We need the first pinion of a ball feeder's gear train. It goes on a small brushed motor with a plain 2.3 mm shaft that stands 11 mm out of the motor's face; a bearing boss takes up the first 2.5 mm. The motor runs at 6,000 rpm and gives 0.008 N m, or about 0.02 N m when a ball jams.

The mating wheel is moulded acetal: module 0.7, 20° pressure angle, 42 teeth, profile shift -0.4. Its 4 mm face lies between 5.3 and 9.3 mm from the motor's face, and the axes are 18.9 mm apart. The reduction must be 3.5:1. The pinion must never slip or creep along the shaft, and it should run quietly in light grease. We build 20,000 a year.

A ratio of 3.5 against 42 teeth means 12 teeth. At 20° so few teeth are undercut unless the profile is shifted by at least 0.3, so I use +0.4. That balances the wheel's -0.4 and keeps the axes at 0.7 × 54 / 2 = 18.9 mm.

The shaft is plain, so the joint is a press fit. A plastic pinion would relax on it with time. Brass holds its grip, cuts cleanly and runs well on acetal. The bore is 2.28 mm for the 2.3 mm shaft, with a lead-in on the side that faces the motor. About 2.5 mm of metal remains between bore and tooth roots.

It is 5 mm long, half a millimetre past the wheel's face at each end, so a small error in pressing depth costs no tooth width. The blank is turned and bored in one chucking and then hobbed, which keeps the teeth true to the bore.

CAD program (build123d, mm):

```python
"""Motor pinion.

z = 0 is the end away from the motor, 9.8 mm from the motor's face; z runs toward the motor.
"""

from math import acos, cos, degrees, pi, radians, sin, tan
from build123d import *

SLIGHT = 0.6
LEAD_IN = 0.4
ORIGIN = [(0, 0)]
CUT = Mode.SUBTRACT


def polar(r, angle, about=(0, 0)):
    return about[0] + r * cos(radians(angle)), about[1] + r * sin(radians(angle))


def lean(depth, draft=SLIGHT):
    return abs(depth) * tan(radians(draft))


MODULE, SHIFT, BACKLASH, PINION_N = 0.7, 0.4, 0.12, 12
PINION_L = 5
CAN_SHAFT = 2.3
SHAFT_BORE = CAN_SHAFT - 0.02


def pull(sketch, z0, z1, draft=0, mode=Mode.ADD):
    """Extrudes a sketch from level z0 to level z1; it narrows toward z1 by the draft."""
    way = Vector(0, 0, 1 if z1 > z0 else -1)
    faces = [Pos(0, 0, z0) * (f if f.normal_at().dot(way) > 0 else -f) for f in sketch.faces()]
    extrude(faces, abs(z1 - z0), dir=way, taper=draft, mode=mode)


def boss(places, d, z0, z1, draft=SLIGHT, mode=Mode.ADD):
    """Round bosses of diameter d at z0, which narrow toward z1."""
    radii = (d / 2, d / 2 - lean(z1 - z0, draft))[:: 1 if z1 > z0 else -1]
    with Locations(*[(x, y, (z0 + z1) / 2) for x, y in places]):
        Cone(*radii, abs(z1 - z0), mode=mode) if draft else Cylinder(d / 2, abs(z1 - z0), mode=mode)


def bore(places, d, z0, z1, draft=0):
    boss(places, d, z0, z1, draft, CUT)


def seat(places, d, z0, z1, draft=0, lead=LEAD_IN):
    """Bores with a lead-in at z0."""
    bore(places, d, z0, z1, draft)
    bore(places, d + 2 * lead, z0, z0 + (lead if z1 > z0 else -lead), 45)


def teeth(count, shift):
    """Involute spur gear of 20 degrees, with a tooth on +x."""
    pitch = MODULE * count / 2
    base, root, tip = pitch * cos(radians(20)), pitch + MODULE * (shift - 1.25), pitch + MODULE * (shift + 1)
    involute = lambda r: tan(a := acos(min(base / r, 1))) - a
    thick = MODULE * (pi / 2 + 2 * shift * tan(radians(20))) - BACKLASH / 2
    half = lambda r: degrees(thick / (2 * pitch) + involute(pitch) - involute(r))
    radii = [root + (tip - root) * k / 4 for k in range(5)]
    with BuildLine(mode=Mode.PRIVATE) as tooth:
        Spline(*[polar(r, -half(r)) for r in radii])
        RadiusArc(polar(tip, -half(tip)), polar(tip, half(tip)), -tip)
        Spline(*[polar(r, half(r)) for r in radii[::-1]])
        RadiusArc(polar(root, half(root)), polar(root, 360 / count - half(root)), -root)
    return Face(Wire([edge.rotate(Axis.Z, 360 * k / count) for k in range(count) for edge in tooth.edges()]))


with BuildPart() as pinion:
    pull(teeth(PINION_N, SHIFT), 0, PINION_L)
    seat(ORIGIN, SHAFT_BORE, PINION_L, 0)

result = pinion.part
```
